On top of a robot's telescopic column, one part joins the lifting ram, the sheet sleeve round it and the door tool's rod. Heights count from the sleeve's upper edge, distances from the column's centre. The ram's top is at 35 mm, with M6 threads 1 mm behind centre, 28 mm to each side, and 59 mm behind, 12.5 mm to each side; 6 mm pins stand 7 and 59 mm behind. The sleeve measures 197 × 133 mm inside with cut corners, and takes M4 screws in both sides: 15 mm below its edge, 12 and 51 mm before and behind centre, and 50 mm below it, 51 mm before and behind. Straps 44 mm wide back its two side seams up to 40 mm below the edge. The rod's 90 mm flange sits at 87 mm, 50 mm ahead, with a 50 mm pilot and four M5 screws on a 76 mm circle; a 6 mm pin 38 mm behind the rod's axis sets its angle. A 5 mm lead passes from sleeve to rod. With the lift down, the column's fixed mast reaches 5 mm above the sleeve's edge, 7 to 85 mm ahead and 35 mm to each side. The tool weighs 12 kg loaded, and takes 150 N 350 mm ahead of the rod. Booth solvent reaches the outside. Needed yearly: 200.

Three neighbours meet here on different axes, under a roof that should shed paint and solvent. A sand casting in A356 gives that shape at 200 a year, and only the seats need milling.

The load runs from the rod's flange to the ram, so the metal between them stays solid, 52 mm high. It is the heaviest section and must be fed from above when cast. Four M6 screws go down through it from flat seats on the top and the sloping rear, clear of the flange. The two rear seats lie at 72 mm: at 75 mm they would run out of the slope, which is about 1 mm lower at each head's rear edge. They take M6 × 50 screws, which reach 13 mm into the ram. Two reamed holes locate the ram and a bored pilot and a pin the rod.

Below, a 62 mm deep spigot fills the sleeve and takes its twelve M4 screws. Its wall is at least 7.5 mm, and the room inside widens downward so that the pattern draws. Notches 44.6 mm wide let the straps rise into it. A 20 mm hole leads the cable up into the rod. Above the spigot, the cap starts flush with the sheet's outside.

The part in build123d (millimetres):

```python
"""Column cap."""

import math
from collections import namedtuple
from functools import cache
from build123d import *

UP = (0, 0, 1)
DOWN = (0, 0, -1)
AHEAD = (1, 0, 0)
RIGHT = (0, -1, 0)
BOTH = (1, -1)
PITCH = {3: 0.5, 4: 0.7, 5: 0.8, 6: 1, 8: 1.25, 10: 1.5, 12: 1.75, 16: 2}  # ISO 261
CLEAR = {3: 3.4, 4: 4.5, 5: 5.5, 6: 6.6, 8: 9, 10: 11, 16: 18}  # ISO 273, medium; M16 has 0.5 more
PRESS = 0.02  # the reamer's undersize where an m6 dowel stays
LEAD_IN = 0.5
Holes = namedtuple("Holes", "at way d depth thread bore sink ream pitch", defaults=(0, (0, 0), 0, False, 0))


def polar(r, angle):
    return r * math.cos(math.radians(angle)), r * math.sin(math.radians(angle))


def circle_of(pcd, count, start=0):
    return [polar(pcd / 2, start + 360 * k / count) for k in range(count)]


def mirrored(*points):
    return [(a, s * b) for a, b in points for s in (BOTH if b else (1,))]


def blind(at, way, d, thread):
    return Holes(at, way, d, thread + 3 * PITCH[d], thread)


def tapped(at, way, d, wall, pitch=0):
    return Holes(at, way, d, wall, wall, pitch=pitch)


OUTER_ARM = 580
PILOT_H = 3
COLUMN_X = 530
SLEEVE = (100, 68, 22)
SKIN = 1.5
SEAM_GAP = 0.3
SCREW_X = 493
POCKET_R = 10
SKIN_SCREW = 4
SLEEVE_L = 520
SLEEVE_CAP_SCREWS = [(51, 470), (12, 505), (51, 505)]
SLEEVE_STRAP = (44, 473)  # width and length; from the felt wiper at the sleeve's lower end up into a notch of the cap's spigot
WIPER_Z, WIPER_T = 2, 5
CAP_H = 87
CAP_SPIGOT = 62
CAP_WALL = 8
CAP_CEILING = 35
CAP_BAND = (14, -99.6, 99.6, 67.6, 22)  # height, rear, front, half width, cut corner
CAP_LEVELS = [(17, -97, 97.6, 65.4, 21.5), (45, -92, 96.8, 62.5, 21.5), (70, -70, 96.1, 56, 21), (CAP_H, -28, 95.5, 50, 20)]
CAP_ROOM = [(-CAP_SPIGOT, -91, 91, 59, 19), (12, -89, 89, 57, 19), (CAP_CEILING - 2, -80, 80, 48, 19)]
CAP_SEATS, RAM_POCKET = (72, 85), (92, 84)  # the rear seats lie wholly within the slope
NUT_SCREWS = [polar(25, a) for a in (30, -30, 150, -150)]
RAM_FACE = 42
RAM_FLANGE_T = 12
RAM_DOWELS = [(-22, 0), (30, 0)]
RAM_SCREWS = [*mirrored((RAM_FACE - RAM_FLANGE_T / 2, 28)), *NUT_SCREWS[2:]]
COLLAR_SCREWS = circle_of(76, 4, 45)
COLLAR_PILOT, COLLAR_DOWEL = 50, (-38, 0)
WIRE_HOLE = 20


def reamed(at, way, d, depth, tight=False):
    return Holes(at, way, d - PRESS * tight, depth, ream=True)


def sides(make, points, half, x=0):
    """The same holes in both flanks of the column."""
    return [make([(x + u, s * half, z) for u, z in points], (0, -s, 0)) for s in BOTH]


def either(points):
    return [(s * u, z) for u, z in points for s in BOTH]


CAP_HOLES = dict(
    collar=blind([(OUTER_ARM - COLUMN_X + x, y, CAP_H) for x, y in COLLAR_SCREWS], DOWN, 5, 15),
    collar_pin=reamed([(OUTER_ARM - COLUMN_X + COLLAR_DOWEL[0], 0, CAP_H)], DOWN, 6, 8, True),
    wire=Holes([(OUTER_ARM - COLUMN_X, 0, CAP_H)], DOWN, WIRE_HOLE, CAP_H - CAP_CEILING + 3),
    **{f"ram {s}": Holes([(SCREW_X - COLUMN_X + x, y, CAP_H) for x, y in RAM_SCREWS if s * x > 0], DOWN, CLEAR[6], CAP_H - CAP_CEILING, bore=(12, CAP_H - CAP_SEATS[s > 0])) for s in BOTH})
CAP_PIN_HOLES = reamed([(SCREW_X - COLUMN_X + x, y, CAP_CEILING) for x, y in RAM_DOWELS], UP, 6, 10)
CAP_SIDE_HOLES = sides(lambda at, way: tapped(at, way, SKIN_SCREW, CAP_WALL + 2), either([(u, z - SLEEVE_L) for u, z in SLEEVE_CAP_SCREWS]), SLEEVE[1] - SKIN)
CUT = Mode.SUBTRACT


def block(x0, x1, y0, y1, z0, z1, mode=Mode.ADD):
    with Locations(((x0 + x1) / 2, (y0 + y1) / 2, (z0 + z1) / 2)):
        Box(abs(x1 - x0), abs(y1 - y0), abs(z1 - z0), mode=mode)


def outline(points, plane=Plane.XY, r=0):
    turning = sum(a[0] * b[1] - b[0] * a[1] for a, b in zip(points, [*points[1:], points[0]]))
    with BuildSketch(plane) as sketch:
        Polygon(*(points if turning > 0 else points[::-1]), align=None)
        if r:
            fillet(sketch.vertices(), r)
    return sketch.sketch


def panel(size, r, plane=Plane.XY, at=(0, 0)):
    with BuildSketch(plane) as sketch:
        with Locations(at):
            RectangleRounded(size[0], size[1], r)
    return sketch.sketch


def octagon(rear, front, half, corner):
    right = [(rear, corner - half), (rear + corner, -half), (front - corner, -half), (front, corner - half)]
    return right + [(x, -y) for x, y in right[::-1]]


def column_section(size, inset=0, x=0):
    length, half, corner = size
    return octagon(x - length + inset, x + length - inset, half - inset, corner)


def broken(profile):
    """A turned profile whose corners (radius, height, chamfer) are broken."""
    out = []
    for before, corner, after in zip([profile[-1], *profile], profile, [*profile[1:], profile[0]]):
        ends = (before, after) if len(corner) > 2 else ()
        out += [tuple(c + (e - c) * corner[2] / math.dist(end[:2], corner[:2]) for c, e in zip(corner[:2], end)) for end in ends] or [corner]
    return out


def turn(profile, mode=Mode.ADD, at=(0, 0)):
    plane = Plane(origin=(*at, 0), x_dir=AHEAD, z_dir=RIGHT)
    revolve(outline(broken(profile), plane), Axis((*at, 0), UP), mode=mode)


def seat(d, mouth, floor, at=(0, 0), lead=LEAD_IN):
    """A bore with a lead-in at its mouth."""
    turn([(0, mouth), (d / 2 + lead, mouth), (d / 2, mouth + math.copysign(lead, floor - mouth)), (d / 2, floor), (0, floor)], CUT, at)


def drill(*groups):
    for h in groups:
        r, core, out = h.d / 2, round(h.d - (h.pitch or PITCH.get(h.d, 0)) + 0.01, 1) / 2, -0.6
        wide, sunk, cone = max(h.bore[0], h.sink) / 2, h.bore[1], h.sink / 2
        bed = [(wide, sunk - 0.6 * (wide - cone)), (cone, sunk), (r, sunk + cone - r)][wide == cone:] if cone else [(wide, sunk), (r, sunk)]
        mouth = [(wide, out), *bed] if wide else [(r, out)]
        floor = [(r, h.thread), (core, h.thread), (core, h.depth)] if 0 < h.thread < h.depth else [(r, h.depth)]
        with BuildPart(mode=Mode.PRIVATE) as bit:
            turn([(0, out), *mouth, *floor, (0, h.depth)])
        with Locations(*[Plane(origin=p, z_dir=h.way) for p in h.at]):
            add(bit.part, mode=CUT)


@cache
def cap_outside():
    with BuildPart() as cap:
        band, *levels = [outline(octagon(*size), Plane.XY.offset(z), 4) for z, *size in (CAP_BAND, *CAP_LEVELS)]
        loft(levels)
        loft([outline(column_section(SLEEVE), r=4), band, levels[0]], ruled=True)
    return cap.part


@cache
def cap_room():
    with BuildPart() as room:
        loft([outline(octagon(*size), Plane.XY.offset(z), 8) for z, *size in CAP_ROOM], ruled=True)
    return room.part


def cap_spigot():
    return outline(column_section(SLEEVE, SKIN), r=4)


STRAP_NOTCH = (SLEEVE_STRAP[0] / 2 + SEAM_GAP, WIPER_Z + WIPER_T + SLEEVE_STRAP[1] + SEAM_GAP - SLEEVE_L)  # half width, top


def ram_pocket(z=0):
    return panel(RAM_POCKET, POCKET_R, Plane.XY.offset(z), (SCREW_X - COLUMN_X + 10, 0))


with BuildPart() as cap:
    add(cap_outside())
    extrude(cap_spigot(), -CAP_SPIGOT)
    add(cap_room(), mode=CUT)
    extrude(ram_pocket(), CAP_CEILING, mode=CUT)
    block(-STRAP_NOTCH[0], STRAP_NOTCH[0], -SLEEVE[1], SLEEVE[1], -CAP_SPIGOT, STRAP_NOTCH[1], CUT)
    seat(COLLAR_PILOT, CAP_H, CAP_H - PILOT_H - 1, (OUTER_ARM - COLUMN_X, 0))
    drill(*CAP_HOLES.values(), *CAP_SIDE_HOLES, CAP_PIN_HOLES)

result = cap.part
```
